We need the outer half of a right-hand mecanum wheel, 60 mm across and 30 wide; 1,000 a year. Datum: the axle and the wheel's middle plane.

- Nine free rollers, equally spaced, with axes 24.3 from the axle and at 45 degrees to it. Seen from outside, the outer end lies clockwise of the roller's middle.
- Each roller is 26.4 long, 11.4 across in the middle and 8.2 near its ends. It has a 1.7 bore on a 1.5 x 30 steel pin, which both halves share.
- The inner half meets yours at the middle plane, on a ring of radius 15.2 to 16.5. It has five sockets, 3.96 across and 1.2 deep, equally spaced on radius 11.2; one stands at the same angle round the axle as a roller's middle. A 2 mm tapping screw comes through each and reaches 4.3 past the plane.
- A cap 29.2 across and 7.2 deep sits 7.5 outside the plane. A 2.2 mm screw passes the centre.

One wheel may carry 6 N and 0.078 N m. Only rollers may touch the floor.

The rollers have to be trapped without loose clips, and a thousand pieces a year justify a mould. I choose ABS in a plain two-plate tool. Each roller's room and its pin slot therefore open towards the middle plane, so no slides are needed, and the inner half closes them.

Lobes between the rollers carry the pin ends. They stop at radius 28.9, which is 1.1 inside the wheel circle. Play in the roller's bore (0.1) and in the pin's slot (0.06) leaves about 0.9 for the tyre to give.

A ring-shaped groove cores out the thick zone behind the face, and the web is 2 thick, which limits sink marks. Five spigots, 3.8 across and 1 high, enter the inner half's sockets; they centre the two halves and pass the torque. Blind pilots of about 1.6 inside them take the screws. The cap's recess has 0.1 clearance at its floor and widens outwards for draft.

The model, in FreeCAD:

```python
"""Outer hub right hand."""

import math
import FreeCAD as App
import Part
from FreeCAD import Vector

M2_HOLE = 2.4
PILOT = 1.6  # for tapping screws 2.0
WHEEL_R = 30
WHEEL_W = 30
ROLLERS, ROLLER_SKEW = 9, 45
ROLLER_R = 5.7
ROLLER_ORBIT = WHEEL_R - ROLLER_R
CORE_L = 26.4
ROLLER_PIN_D, ROLLER_PIN_L = 1.5, 30
ROLLER_SEAT = CORE_L / 2 + 0.15
ROLLER_ROOM = [(2, 6.3), (ROLLER_SEAT, 4.55)]  # along the roller, radius
HUB_PARTING = 6.5
LOBE_TIP = WHEEL_R - 1.1  # stays off the floor when a roller has taken up its play and its tyre gives
HUB_ROWS = [(HUB_PARTING, 24.5, LOBE_TIP), (8.7, 24.3, LOBE_TIP - 0.1), (11, 23.8, 28.5), (13, 22.8, 27.4), (14.3, 21.3, 24.5), (WHEEL_W / 2, 19.3, 19.6)]  # height, valley, lobe
LOBE = [(12, 0), (15.5, 0.5), (19.5, 0.92), (24.5, 1), (29.5, 0.8), (36, 0.35), (44, 0.06)]  # degrees past a roller's middle, share of the lobe's height
HUB_TUBE, HUB_BORE = 16.5, 15.2
HUB_GROOVE = [(16.8, 13.2), (20.1, 13), (22.9, 10.2), (23.2, HUB_PARTING - 0.5)]
HUB_RECESS, HUB_BEVEL, HUB_WEB = 14.8, (2.4, 0.8), 2  # the bevel round the cap: width, depth
OUTER_FLOOR = 7.5
HUB_SCREWS, HUB_SCREW_R = 5, 11.2
HUB_BOSS, HUB_SPIGOT, HUB_SPIGOT_H = 3, 1.9, 1
DRAFT = 1

ORIGIN, Z_AXIS = Vector(0, 0, 0), Vector(0, 0, 1)


def polar(r, angle):
    return r * math.cos(math.radians(angle)), r * math.sin(math.radians(angle))


def outline(*points):
    """A face through the points."""
    return Part.Face(Part.makePolygon(list(points) + [points[0]]))


def turned(*points):
    """A solid of revolution about the axle, from points (radius, height)."""
    return outline(*[Vector(r, 0, z) for r, z in points]).revolve(ORIGIN, Z_AXIS, 360)


def around(shape, count):
    """Copies of the shape, evenly spaced about the axle."""
    return [shape.rotated(ORIGIN, Z_AXIS, k * 360 / count) for k in range(count)]


def roller_frame():
    """A roller's middle, with z along its pin and x pointing away from the axle."""
    return App.Placement(Vector(ROLLER_ORBIT, 0, 0), App.Rotation(Vector(1, 0, 0), -ROLLER_SKEW))


def hub_skin():
    """The lobed face of a hub half, as one solid."""
    rows = []
    for z, valley, lobe in HUB_ROWS:
        points = [Vector(*polar(valley + share * (lobe - valley), angle + k * 360 / ROLLERS), z) for k in range(ROLLERS) for angle, share in LOBE]
        curve = Part.BSplineCurve()
        curve.interpolate(Points=points, PeriodicFlag=True)
        rows.append(Part.Wire([curve.toShape()]))
    return Part.makeLoft(rows, True, False, False, 8)


def hub_hollows():
    """What is open towards the middle of the wheel: the groove, and for each roller its room and its pin's slot."""
    frame, slot_r, pin_end = roller_frame(), ROLLER_PIN_D / 2 + 0.06, ROLLER_PIN_L / 2 + 0.1
    sections = []
    for along, r in ROLLER_ROOM:
        def at(x, y):
            return frame.multVec(Vector(x, y, along))

        start, middle, end = [at(*polar(r, angle)) for angle in (-5, -90, -175)]
        right, left = at(r + 0.55, 6), at(-r - 0.55, 6)
        sections.append(Part.Wire([
            Part.Arc(start, middle, end).toShape(),
            Part.makeLine(end, left),
            Part.makeLine(left, right),
            Part.makeLine(right, start),
        ]))
    room = Part.makeLoft(sections, True)

    def corner(along, up):
        return Vector(ROLLER_ORBIT - slot_r, (along - up) / math.sqrt(2), (along + up) / math.sqrt(2))

    slot = outline(corner(ROLLER_SEAT - 1, slot_r), corner(pin_end, slot_r), corner(pin_end, -slot_r), corner(pin_end - 2.6, -slot_r - 2.7))
    pocket = room.fuse(slot.extrude(Vector(2 * slot_r, 0, 0)))

    groove = turned((HUB_TUBE + 0.15, HUB_PARTING - 0.5), *HUB_GROOVE)
    groove.rotate(ORIGIN, Z_AXIS, 15)  # puts the seam of its outer wall inside a roller's room
    return groove.multiFuse(around(pocket, ROLLERS))


def cone(r, z0, z1):
    """A drafted round, of radius r at z0 and narrower at z1."""
    slim = r - abs(z1 - z0) * math.tan(math.radians(DRAFT))
    low, high = (r, slim) if z1 > z0 else (slim, r)
    return Part.makeCone(low, high, abs(z1 - z0), Vector(0, 0, min(z0, z1)))


def at_screws(shape):
    return around(shape.translated(Vector(HUB_SCREW_R, 0, 0)), HUB_SCREWS)


def hub_recess():
    """What is open towards the half's own face."""
    floor, top = OUTER_FLOOR, WHEEL_W / 2
    recess = turned((0, floor), (HUB_RECESS - 0.1, floor), (HUB_RECESS + 0.05, top - HUB_BEVEL[1]), (HUB_RECESS + 2 * HUB_BEVEL[0], top + HUB_BEVEL[1]), (0, top + HUB_BEVEL[1]))
    return recess.fuse(cone(M2_HOLE / 2 + 0.12, floor + 0.1, 0))


def hub_barrel():
    """The tube, web and bosses under the lobed face"""
    web = OUTER_FLOOR - HUB_WEB
    barrel = turned((HUB_BORE, 0), (HUB_TUBE, 0), (HUB_TUBE + 0.16, HUB_PARTING), (0, HUB_PARTING), (0, web - 0.01), (HUB_BORE - 0.12, web - 0.01))
    bosses = [cone(HUB_BOSS, web, 0)] + at_screws(cone(HUB_BOSS - 0.5, web, 0))
    spigots = at_screws(cone(HUB_SPIGOT, 0, -HUB_SPIGOT_H))
    pilots = at_screws(cone(PILOT / 2 + 0.04, -HUB_SPIGOT_H, HUB_PARTING - 0.4))
    return barrel.multiFuse(bosses + spigots).cut(pilots)


def hub_half():
    hub = hub_skin().cut(hub_hollows())
    hub = hub.fuse(hub_barrel())
    return hub.cut(hub_recess()).removeSplitter()


result = hub_half().mirror(ORIGIN, Vector(0, 1, 0))
Part.show(result)
```
